**Job:** the ground member under one parking leg of a glass lifter. It lies fore and aft, and a second one stands 806 mm to the side.

**Requirements**
- The leg, a 50 mm square tube, is welded upright on the middle of its top.
- It stands on bought rubber pads, 40 mm across and 8 mm high, each with an M8 stud 20 mm long.
- The lifter weighs up to 150 kg, half on each foot (0.74 kN). Its centre of mass is about 730 mm above the floor, over the leg.
- It must not tip forward or back on a 10° slope.
- Pads wear and must be changeable with a spanner.
- Hands grip it when the leg is pulled off.
- Outdoor use; 400 a year.

Tipping sets the length. With pads 245 mm either side of the leg, the lifter goes over at atan(245/730) = 18.5°, against the 10° asked for.

A 60 mm square tube is 5 mm wider than the leg on each side, which gives the weld a seat. In 2 mm S235 it bends under 0.74 kN x 490 mm / 4 = 90 N m, or 11 MPa, so plain mild steel does.

Each pad's stud goes through a 9 mm hole in the bottom wall only. The tube is 580 mm long and open at both ends, so the nut sits 45 mm inside the end, within reach of a spanner.

The sawn ends are where hands go. Their edges are broken by 0.3 mm inside and out with a brush, before coating.

The model, in FreeCAD:

```python
"""Foot."""

import FreeCAD as App
import Part
from FreeCAD import Vector

UP = Vector(0, 0, 1)
SIDES = (-1, 1)
EDGE_BREAK = 0.3  # on the cut edges that a hand meets, of pieces too long or too limp to tumble
TUBE = 60
FACE = TUBE / 2
FOOT_L, FOOT_WALL = 580, 2
PAD_Y = 245
PAD_HOLE = 9


def rounded_bar(size, radius, start, end):
    """A square bar along X with its long edges rounded."""
    bar = Part.makeBox(end - start, size, size, Vector(start, -size / 2, -size / 2))
    long_edges = [e for e in bar.Edges if abs(e.Vertexes[0].X - e.Vertexes[1].X) > 1e-6]
    return bar.makeFillet(radius, long_edges)


def square_tube(size, wall, start, end):
    """A length of cold-formed square tube along X."""
    outside = rounded_bar(size, 2 * wall, start, end)
    inside = rounded_bar(size - 2 * wall, wall, start, end)
    return outside.cut(inside)


def deburred_tube(size, wall, start, end):
    """The same, with the edges of its ends broken inside and out."""
    tube = square_tube(size, wall, start, end)
    end_edges = [
        e for e in tube.Edges
        if min(abs(e.CenterOfMass.x - start), abs(e.CenterOfMass.x - end)) < 1e-4
    ]
    return tube.makeChamfer(EDGE_BREAK, end_edges)


FOOT_HOLES = [(Vector(s * PAD_Y, 0, -FACE), UP, PAD_HOLE, 2 * FOOT_WALL) for s in SIDES]
blank = deburred_tube(TUBE, FOOT_WALL, -FOOT_L / 2, FOOT_L / 2)

piece = blank
for mouth, way, d, depth in FOOT_HOLES:
    piece = piece.cut(Part.makeCylinder(d / 2, depth, mouth, way))

result = piece
Part.show(result)
```
